This is the lower half of a folding rotor arm; one design must serve left and right. Take x from the hinge axis toward the motor and z up from the joint with the cover.

Hinge: a fixed 9.48 mm journal rises to z -3.4, and the arm turns on it. Above it slides a 9.2 mm cam with two keys, 2.4 wide and 11.6 across, which must turn with the arm. The body's cheek is at z -6.6.

Cover: its beam is 13.2 mm wide at the hinge, 12 at the motor, and a barrel 14.6 mm across stands round the hinge axis. It has spigots 3.6 x 0.8 mm at x 19 and 63, for 1.7 mm screws from below.

Motor: axis at x 85.7, base underside at z -3, M2 threads on a 12 x 16 cross, long way across the arm. Its shaft end, 3.2 mm across, stands 0.8 below.

A light closes the pod at z -8.9. It has a 20.9 mm spigot and a 1.7 mm screw 6.2 mm beyond the motor's axis.

Three 1.1 mm wires and a 0.8 mm lead run inside. Gusts lift the motor with 4.5 N. Yearly need: 120,000.

The 4.5 N at the motor put 4.5 × 85.7 = 386 N·mm on the hinge, and the arm must stay light. I use PA6-GF30, injection moulded as a channel 6.4 mm deep with 1.2 mm walls. It is open upward, so the wires are laid in before the cover closes the box, and the mould needs no slide.

The hinge barrel is 14.6 mm across. Its 9.6 mm bore takes journal and cam, and two keyways turn the cam; at least 1.2 mm of wall remains outside them.

The pod is 24 mm across. A 1.6 mm floor separates the motor above from the light below. Three screws hold the motor, because the fourth hole would lie over the boss for the light's screw. A 4.2 mm hole clears the shaft end, and a 2.6 mm hole brings the light's lead up through the floor.

The cover's screw heads sink into wells from below.

The model, in build123d:

```python
"""Rear arm."""

import functools
import math
from build123d import *

WALL = 1.2
DRAFT = 0.75
FILLED_PILOT = 1.45
SCREW_HOLE = 1.9
SCREW_WELL = 3.6  # room for a head
BOSS = 3.8
TUBE = 5.8  # boss round a screw well
ROTOR_X = 116
HINGE_X = 32.5
SWEEP = 13  # of an open arm, from square
ARM_L = (ROTOR_X - HINGE_X) / math.cos(math.radians(SWEEP))
ARM_DOWN = 6.4
ARM_ROOT_W, ARM_TIP_W = 13.2, 12
ARM_LEAN = 12
BARREL_D = 14.6
COVER_SCREWS, COVER_SEAT, COVER_SPIGOT = (19, 63), 2.2, 0.8
POD_D = 24
FRONT_POD, REAR_POD = (-8.1, 6.1), (-8.9, 0)  # bottom and top, from the seam
POD_FLOOR = 1.6
POD_SCREW_X = 6.2
POD_LIGHT_Z = 0.6
POD_LEAD = (-6.5, -6)
CAM_BORE = 9.6
SEAT_PLAY = 0.04
CAM_KEY_L, CAM_KEY_W = 11.6, 2.4
MOTOR_SINK = 3  # of the base in its pod
MOTOR_HOLES = [(0, 8), (0, -8), (-6, 0), (6, 0)]  # the 12 x 16 M2 cross of 1806 motors
MOTOR_SCREWS = MOTOR_HOLES[:3]  # the fourth hole lies over the boss for the light's screw
CUT = Mode.SUBTRACT


def slope(degrees):
    return math.tan(math.radians(degrees))


def outline(corners, inset=0.0, z=0.0):
    """A closed outline through corners (x, y) or (x, y, radius), set in by inset."""
    spots = [Vector(c[0], c[1], z) for c in corners]
    count = len(spots)
    turn = math.copysign(1, sum(spots[i - 1].cross(spots[i]).Z for i in range(count)))
    bends = []
    for i, corner in enumerate(corners):
        come, go = (spots[i] - spots[i - 1]).normalized(), (spots[(i + 1) % count] - spots[i]).normalized()
        n0, n1 = (Vector(-v.Y, v.X) * turn for v in (come, go))
        tip = spots[i] + (n0 + n1) * (inset / (1 + n0.dot(n1)))
        if len(corner) < 3 or not corner[2]:
            bends.append([tip])
            continue
        convex = math.copysign(1, come.cross(go).Z) * turn
        radius = max(corner[2] - convex * inset, 0.2)
        centre = tip + (n0 + n1) * (convex * radius / (1 + n0.dot(n1)))
        bends.append([centre - n * (convex * radius) for n in (n0, (n0 + n1).normalized(), n1)])
    edges = []
    for bend, following in zip(bends, bends[1:] + bends[:1]):
        edges += [Edge.make_three_point_arc(*bend)] if len(bend) == 3 else []
        edges.append(Edge.make_line(bend[-1], following[0]))
    return Wire(edges)


def tiers(corners, levels, at=Plane.XY):
    """A solid through one outline at several levels (height, inset)."""
    return Solid.make_loft([at * outline(corners, inset, z) for z, inset in levels], ruled=True)


def prism(corners, z0, z1, draft=DRAFT, inset=0.0, at=Plane.XY):
    """The outline at z0, drawn in by the draft on its way to z1."""
    if not draft:
        return Solid.extrude(Face(at * outline(corners, inset, z0)), at.z_dir * (z1 - z0))
    return tiers(corners, [(z0, inset), (z1, inset + abs(z1 - z0) * slope(draft))], at)


def post(x, y, d, z0, z1, draft=DRAFT, at=Plane.XY):
    """A round boss or hole of diameter d at z0, drawn in by the draft on its way to z1."""
    base = Plane(at.from_local_coords((x, y, z0)), x_dir=at.x_dir, z_dir=at.z_dir * math.copysign(1, z1 - z0))
    high = abs(z1 - z0)
    return Solid.make_cone(d / 2, d / 2 - high * slope(draft), high, base) if draft else Solid.make_cylinder(d / 2, high, base)


def turned(profile):
    """A solid of revolution about z through corners (radius, z) or (radius, z, fillet)."""
    return Solid.revolve(Face(Plane.XZ * outline(profile)), 360, Axis.Z)


def rect(x0, x1, y0, y1, r=0):
    return [(x0, y0, r), (x1, y0, r), (x1, y1, r), (x0, y1, r)]


def pad(x, y, w, h, r=0):
    return rect(x - w / 2, x + w / 2, y - h / 2, y + h / 2, r)


def arm_width(x):
    return ARM_ROOT_W + (ARM_TIP_W - ARM_ROOT_W) * x / ARM_L


def beam(x0, x1, height, inset=0.0):
    """One half of an arm's beam, above the seam or below it; height gives it at root and tip."""
    sections = []
    for x in (x0, x1):
        high, half = height[0] + (height[1] - height[0]) * x / ARM_L, arm_width(x) / 2
        past = -math.copysign(inset * 2, high)
        wide, narrow = half + abs(past) * slope(ARM_LEAN), half - abs(high) * slope(ARM_LEAN)
        sections.append(Plane.YZ * outline([(-wide, past), (wide, past), (narrow, high, 0.9), (-narrow, high, 0.9)], inset, x))
    return Solid.make_loft(sections, ruled=True)


def arm_hollows(front):
    """What is open upward in an arm: channel, cam bore, keyways, motor seat and wire way."""
    top = (FRONT_POD if front else REAR_POD)[1]
    ends = [post(0, 0, BARREL_D, 2, -10, -DRAFT), post(ARM_L, 0, POD_D - 0.1, 2, -10, -DRAFT)]
    way = prism(rect(ARM_L - POD_D / 2 - 3, ARM_L - 8, -2.6, 2.6), top - MOTOR_SINK, top + 1, -DRAFT)
    return [beam(2, ARM_L - 6, (-ARM_DOWN, -ARM_DOWN), WALL).cut(*ends), post(0, 0, CAM_BORE, -ARM_DOWN - 0.5, 1, -0.55),
            prism(pad(0, 0, CAM_KEY_W + 0.04, CAM_KEY_L + 0.1), -ARM_DOWN - 0.5, 1, -0.55), post(ARM_L, 0, POD_D - 2 * WALL - 0.4, top - MOTOR_SINK, top + 1, -DRAFT), way]


def pod_hollow(front):
    bottom, top = FRONT_POD if front else REAR_POD
    return post(ARM_L, 0, POD_D - 2 * WALL - 0.3, bottom, top - MOTOR_SINK - POD_FLOOR)


def cover_screw_wells():
    return [post(x, 0, SCREW_WELL, -COVER_SEAT, -ARM_DOWN - 1, -0.6) for x in COVER_SCREWS]


def arm_body(front):
    bottom, top = FRONT_POD if front else REAR_POD
    neck = [(ARM_L - 26, 5), (ARM_L - 12.6, 6.05, 7), (ARM_L - 6.3, 10.1), (ARM_L, 4)]
    r, under = POD_D / 2, 0.05 - ARM_DOWN
    blend = [(r - 1, under + 0.4), (r + 2.5, under + 0.4), (r + 2.5, under), (r, under - 0.15, 1.3), (r - 0.35, under - 1.65), (r - 1, under - 1.65)]
    with BuildPart() as arm:
        add(beam(0, ARM_L - 4, (-ARM_DOWN, -ARM_DOWN)))
        add(post(0, 0, BARREL_D, 0, -ARM_DOWN))
        add(post(ARM_L, 0, POD_D, 0, bottom, 1.5))
        add(prism(neck + [(c[0], -c[1], *c[2:]) for c in reversed(neck)], 0, -ARM_DOWN + 0.1, ARM_LEAN - 3))
        add(turned(blend).moved(Pos(ARM_L, 0)) & prism(rect(ARM_L - 16, ARM_L - 8, -4.2, 4.2), 0, bottom, 2))
        if top:
            add(post(ARM_L, 0, POD_D, 0, top))
        for hollow in [*arm_hollows(front), pod_hollow(front)]:
            add(hollow, mode=CUT)
        add([post(x, 0, TUBE - 0.4, 0, -ARM_DOWN + 0.6, -DRAFT) for x in COVER_SCREWS])
        add(cover_screw_wells(), mode=CUT)
        add([post(x, 0, SCREW_HOLE, 1, -3, 0) + post(x, 0, BOSS - 0.2 + SEAT_PLAY, 1, -COVER_SPIGOT, 0) for x in COVER_SCREWS], mode=CUT)
        add([post(ARM_L + x, y, 2.2, top, top - 6, 0) for x, y in MOTOR_SCREWS], mode=CUT)
        add(post(ARM_L, 0, 4.2, top, top - 6, 0), mode=CUT)
    return arm.part


@functools.cache
def make_rear_arm():
    seat = REAR_POD[0] + POD_LIGHT_Z
    with BuildPart() as arm:
        add(arm_body(False))
        add(post(ARM_L + POD_LEAD[0], POD_LEAD[1], 2.6, 0, -6, 0), mode=CUT)  # for the light's lead
        add(post(ARM_L + POD_SCREW_X, 0, BOSS, seat, -MOTOR_SINK - 0.5, -DRAFT))
        add(post(ARM_L + POD_SCREW_X, 0, FILLED_PILOT, seat - 1, seat + 4.2, 0), mode=CUT)
    return arm.part


result = make_rear_arm()
```
